On the road, a folding spray drone carries its front arms swung back along the body, and this clip supports and holds one arm's 38 mm tube. The body's wall offers two holes for M4, 12 mm apart, one above the other; the tube's axis passes 75 mm out from the wall and 73 mm above the upper hole, 4° out of parallel with the wall, and the tube arrives level from outside. The clip bears about 30 N of the arm's weight, should release at a hand pull of 20 to 50 N, and lives in damp and spray; 20,000 are needed a year.

A tube that arrives level, and must be both carried and caught, suggests a C-shaped jaw open to the outside. A curved ramp below lifts the tube on to its rest. A hook above reaches 3.2 mm below the tube's top and springs up to let it pass; I estimate release at 30 N, to be tested.

PA6-GF30 is springy enough for the hook and cheap to mould. Everything but the small end faces of ramp and hook is drafted from the middle plane of the 16 mm width, so the mould needs no slide. The jaw is 3.8 mm thick at mid-width and 2.2 mm at its edges, with 0.3 mm clearance. Its inside is crowned, because the tube lies 4° aslant.

The weight makes 30 N × 75 mm = 2.3 N m at the wall. The 8 mm foot reaches 26 mm below the upper screw, which keeps that screw's pull near 90 N at rest. A release pull of 50 N, 99 mm above the foot's lower edge, adds 5.0 N m and brings it to about 280 N, which an M4 screw bears easily. Two stays join foot and jaw. The 4.5 mm screw holes are drilled.

The upper hole sets the foot's thickness. There, 2.3 N m from the weight and 50 N × 73 mm from the hand bend a section of 11.5 × 8 mm to about 50 MPa, and damp PA6-GF30 breaks near 110 MPa. A 4 mm foot would reach about 190 MPa and break. The foot is the clip's thickest section and could hold voids, so the mould is gated at its lower end. It needs M4 × 20 screws in place of M4 × 16; this is asked of the body's designer.

The part in FreeCAD (millimetres):

```python
"""Arm clip."""

import math
import FreeCAD as App
import Part
from FreeCAD import Vector

DRAFT = 1
SLOPE = math.tan(math.radians(DRAFT))
FRONT_TOP = 598
FRAME_HALF = 150
SWEEP = 19  # of the side arms
FACET = (135, 203)
TUBE_D = 38
PIN_Y = 16
CLIP_Y, CLIP_WIDE, CLIP_FOOT, CLIP_BOLTS = -143, 16, 8, (520, 508)
JAW_R = TUBE_D / 2 + 0.3
JAW_T = 3.8
JAW_HOOK = 3.2

# front left arm
ARM_HEADING = 180 - SWEEP
ARM_WALL_Z = 560  # height of its root on the frame
ARM_Z = 592  # height of its tube
ARM_ROOT = 100  # from the wall to the fold
ARM_FOLD = 113

X, Y, Z = Vector(1, 0, 0), Vector(0, 1, 0), Vector(0, 0, 1)


def on_wall(x, y, z, heading):
    """A place on the frame's drafted outer wall, with its x axis pointing out of it."""
    place = App.Placement(Vector(x, y, z), App.Rotation(Z, heading))
    return place * App.Placement(Vector((z - FRONT_TOP) * SLOPE, 0, 0), App.Rotation(Y, DRAFT))


def outline(x0, z0, x1, z1, y, inset):
    x0, z0, x1, z1 = x0 + inset, z0 + inset, x1 - inset, z1 - inset
    return Part.makePolygon([Vector(x0, y, z0), Vector(x1, y, z0), Vector(x1, y, z1), Vector(x0, y, z1), Vector(x0, y, z0)])


def slot(a, b, width, y, inset):
    a, b = Vector(a[0], y, a[1]), Vector(b[0], y, b[1])
    along = (b - a).normalize() * (width / 2 - inset)
    across = Vector(-along.z, 0, along.x)
    return Part.Wire([
        Part.LineSegment(a + across, b + across).toShape(),
        Part.Arc(b + across, b + along, b - across).toShape(),
        Part.LineSegment(b - across, a - across).toShape(),
        Part.Arc(a - across, a - along, a + across).toShape(),
    ])


def drafted(profile, sizes, wide, angle=DRAFT):
    """The profile at y = 0, extruded to both sides and narrowing on the way."""
    half = wide / 2
    inset = half * math.tan(math.radians(angle))
    sections = [profile(*sizes, y, i) for y, i in ((-half, inset), (0, 0), (half, inset))]
    return Part.makeLoft(sections, True, True)


def folded():
    wall = on_wall(-FACET[0], FACET[1], ARM_WALL_Z, ARM_HEADING)
    level = wall * App.Placement(Vector(), App.Rotation(Y, -DRAFT))
    pin = level * App.Placement(Vector(ARM_ROOT, PIN_Y, ARM_Z - ARM_WALL_Z), App.Rotation(Z, ARM_FOLD))
    return pin * App.Placement(Vector(0, -PIN_Y, 0), App.Rotation())


def jaw_place(clip, arm):
    """Where a folded arm's tube passes a clip, with x the way that it swings out."""
    tube = clip.inverse() * arm
    along = tube.Rotation.multVec(X)
    spot = tube.Base - along * (tube.Base.y / along.y)
    out = tube.Rotation.multVec(Vector(0, -1, 0))
    return App.Placement(Vector(spot.x, 0, spot.z), App.Rotation(Y, -math.degrees(math.atan2(out.z, out.x))))


ARM_JAWS = jaw_place(on_wall(-FRAME_HALF, CLIP_Y, CLIP_BOLTS[0], 180), folded())


def clip_jaws():
    """The tube slides up a rest, which carries the folded arm, and under a springy hook with a flared lip."""
    r, half, lip, ramp = JAW_R, CLIP_WIDE / 2, JAW_T + 2, 30
    section = [(r + 1.4, -half), (r + JAW_T - 0.2, -half), (r + JAW_T, 0), (r + JAW_T - 0.2, half), (r + 1.4, half), (r, 0)]  # crowned, as the tube lies aslant
    wrap = 180 + math.degrees(math.acos((TUBE_D / 2 - JAW_HOOK + lip) / (r + lip)))
    foot = Part.Face(Part.makePolygon([Vector(0, y, -radius) for radius, y in section + section[:1]]))
    rest = foot.revolve(Vector(0, 0, -r - ramp), Y, 24)
    hook = foot.revolve(Vector(), Y, wrap)
    lip_axis = App.Rotation(Y, wrap).multVec(Vector(0, 0, -r - lip))
    flare = foot.rotated(Vector(), Y, wrap).revolve(lip_axis, Vector(0, -1, 0), 80)
    return hook.multiFuse([rest, flare]).removeSplitter()


def arm_clip_moulding():
    x, z = ARM_JAWS.Base.x, ARM_JAWS.Base.z
    foot = drafted(outline, (0, -26, CLIP_FOOT, 42), CLIP_WIDE, 0.6)
    stays = [
        drafted(slot, (a, b, 3.2), CLIP_WIDE - 1, 0.6)
        for a, b in (((2, 37), (x - 22.3, z - 3)), ((2, 8), (x - 11.2, z - 19.5)))
    ]
    jaws = clip_jaws().transformed(ARM_JAWS.toMatrix())
    return foot.multiFuse(stays + [jaws]).removeSplitter()


clip = arm_clip_moulding()
for z in CLIP_BOLTS:
    clip = clip.cut(Part.makeCylinder(4.5 / 2, CLIP_FOOT + 2, Vector(-1, 0, z - CLIP_BOLTS[0]), X))

result = clip
Part.show(result)
```
